The domed tip of a 1.5 mm steel motor shaft needs something hard to run against at the end of a plastic gearbox. It pushes with about 2 N at 9,000 rpm, and with up to 8 N when the motor stalls. The piece drops into a moulded slot, 1.2 mm along the shaft by 4.6 mm across at its mouth and 4.9 mm deep, which narrows by about 0.09 mm toward its floor; a lip then closes it, 0.2 mm beyond the mouth. The shaft meets it 2.4 mm below the mouth, midway across. There is grease, and 300,000 pieces a year are dropped in by hand.

A steel tip turning at 9,000 rpm would bore into bare plastic, so the pad is hard-rolled stainless spring strip, which needs no heat treatment or plating. It is blanked and then tumbled to take off the burr, which could otherwise catch in the slot.

The strip is 1 mm thick. The slot's floor is about 1.1 mm wide, so the pad goes fully home and still stands square to the shaft. At 4.4 x 5 mm it fills the slot's width and stands 0.1 mm out of it, just short of the lip, and the tip lands at its centre. Corners of 0.6 mm radius help it in.

Both faces are plain and alike, so it works either way round. The dome touches near the axis of rotation, where the rubbing speed and the friction torque are small.

CAD program (FreeCAD, mm):

```python
"""Thrust pad."""

import FreeCAD as App
import Part
from FreeCAD import Vector

THRUST = (5, 4.4, 1)
THRUST_R = 0.6


def plate(length, width, thickness, radius):
    box = Part.makeBox(length, width, thickness, Vector(-length / 2, -width / 2, 0))
    corners = [
        e
        for e in box.Edges
        if abs(e.BoundBox.ZLength - thickness) < 1e-4
        and e.BoundBox.XLength < 1e-4
        and e.BoundBox.YLength < 1e-4
    ]
    return box.makeFillet(radius, corners)


result = plate(*THRUST, THRUST_R)
Part.show(result)
```
